Rear shell of a toy robot's see-through head; light must pass through it. 60,000 a year; it will be dropped. Datum: middle plane, eye line, face plane (rearward negative).

- Front shell: meets at depth -6.5. Half outline (x, y): (27, -22.5), (48.7, -7.4), (48.7, 4.5), (46.6, 8.2), (43.8, 12.5), (34.2, 18.6), (23.9, 19.1), (17.3, 14.1). A crest 18 wide rises to y 20, with a tab 9 wide to 21.2.
- Neck: a 4 mm trunnion along x at y -16, depth -11, half held by each shell. At x ±9.2 it carries O-rings of 1.5 mm cord, which must brake the tilt. Its stem, 7 wide and 4.4 thick, leaves downward; the head must stop when tipped back 18.5° from level.
- Face plate: 5 mm bosses end at (±8, 2), depth -11, and take 2.2 × 9.5 mm screws from behind.

Light has to pass and the head will be dropped, so the shell is translucent PC, injection moulded with a back wall of 1.6 mm. The sloping cheeks thin to 1.2 mm at their bend, at depth -16, and thicken to 2.4 mm near the back; PC is commonly moulded at 1 to 4 mm. It follows the front shell's outline at the rim and tapers to a back 17.5 mm behind it, so it pulls straight off the core.

Two saddles at x ±6.5 hold the trunnion's rear half in a 4.2 mm seat. They end 0.1 mm short of the trunnion's middle plane, so the rims close first. Outside them, ribs stop 3.15 mm from the axis. An O-ring reaches 3.5 mm, so it is squeezed by 0.35 mm and brakes the tilt.

The stem leaves through a slot 7.5 mm wide in the underside. Its rear end lies at depth -15; the stem meets it at 18.5°, so the slot is also the stop.

Two screw wells, 4.8 mm wide inside, run forward from the back to the face plate's bosses. The heads seat 2.6 mm behind the joint, and two screws close the whole head.

CAD program (CadQuery, mm):

```python
"""Head back."""

import cadquery as cq

PITCH = 10
DRAFT = 0.6
PLAY = 0.2
SCREW_HOLE = 2.4
WELL_D = 7.4
WELL_BORE = 4.8
HEAD_PIVOT = (-16, -11)
SKULL_RIM = [(27, -22.5), (48.7, -7.4), (48.7, 4.5), (46.6, 8.2), (43.8, 12.5), (34.2, 18.6), (23.9, 19.1), (17.3, 14.1)]
SKULL_BACK = [(-16, 0.76, 0.93), (-24, 0.42, 0.65)]  # depth, and the share of the rim's cheeks and of its height
SKULL_Z = -6.5
SKULL_WALL = 1.6
HEAD_SCREWS, HEAD_SCREW_Z = [(-8, 2), (8, 2)], -11
CREST = (-9, 9, 7.5, 20)
TRUNNION_D = 4
SADDLES = (-6.5, 6.5)
STEM_W = 7
NECK_SLOT = -15
RING_X, RING_CORD, RING_SQUEEZE = 9.2, 1.5, 0.35  # two O-rings on the trunnion brake the tilt
RING_RIBS, RING_REACH = [(s * (RING_X - 0.7), HEAD_PIVOT[0]) for s in (-1, 1)], TRUNNION_D / 2 + RING_CORD - RING_SQUEEZE


def across(half):
    """A whole outline from its right half, listed from the bottom up."""
    return [*half, *[(-x, y) for x, y in reversed(half)]]


def discs(d, *spots):
    return cq.Workplane("XY").pushPoints(spots).circle(d / 2)


def pads(w, h, *spots):
    return cq.Workplane("XY").pushPoints(spots).rect(w, h)


def panel(x0, x1, y0, y1, grow=0):
    return pads(x1 - x0 + 2 * grow, y1 - y0 + 2 * grow, ((x0 + x1) / 2, (y0 + y1) / 2))


def prism(sketch, start, end, draft=DRAFT):
    """Solids of a sketch between two heights; they narrow from start to end."""
    body = sketch.extrude(abs(end - start), taper=draft)
    if end < start:
        body = body.mirror("XY")
    return body.translate((0, 0, start))


def skull_back(wall=0):
    levels = [(SKULL_Z, 1, 1), (SKULL_Z - 1.2, 0.997, 0.997), SKULL_BACK[0], (SKULL_BACK[1][0] + wall, *SKULL_BACK[1][1:])]
    hump = SKULL_RIM[-2][0]
    wires = []
    for z, wide, high in levels:
        points = across([(min(x, hump + (x - hump) * wide), y * high) for x, y in SKULL_RIM])
        wire = cq.Wire.makePolygon([cq.Vector(x, y, z) for x, y in points], close=True)
        wires.extend(wire.offset2D(-wall * 1.1, "intersection") if wall else [wire])
    return cq.Workplane(obj=cq.Solid.makeLoft(wires, True))


def trunnion_seat():
    return cq.Workplane("YZ", origin=(-PITCH, *HEAD_PIVOT)).circle((TRUNNION_D + PLAY) / 2).extrude(2 * PITCH)


def neck_slot():
    """Its end stops the head's tilt."""
    return prism(pads(STEM_W + 0.5, 8, (0, SKULL_RIM[0][1])), SKULL_Z, NECK_SLOT)


back = SKULL_BACK[1][0]

saddles = (
    prism(pads(2.4, 9, *[(x, HEAD_PIVOT[0] - 0.8) for x in SADDLES]), back + 1, HEAD_PIVOT[1] - 0.1)
    .union(prism(pads(3.2, 4, *RING_RIBS), back + 1, HEAD_PIVOT[1] - RING_REACH))
    .intersect(skull_back(SKULL_WALL / 2))
)

result = (
    skull_back()
    .union(prism(panel(*CREST, grow=-1).offset2D(1), SKULL_Z, -16, 4))
    .union(prism(pads(9, 3, (0, CREST[3] - 0.3)), SKULL_Z, -14, 4))
    .cut(skull_back(SKULL_WALL))
    .cut(prism(panel(*CREST, grow=-SKULL_WALL), SKULL_Z, -14.4, 4))
    .union(saddles)
    .cut(trunnion_seat())
    .cut(neck_slot())
    .union(prism(discs(WELL_D, *HEAD_SCREWS), back + 1, HEAD_SCREW_Z))
    .cut(prism(discs(WELL_BORE, *HEAD_SCREWS), back, HEAD_SCREW_Z - 2.6))
    .cut(prism(discs(SCREW_HOLE, *HEAD_SCREWS), HEAD_SCREW_Z - 2.6, HEAD_SCREW_Z, 0))
)
```
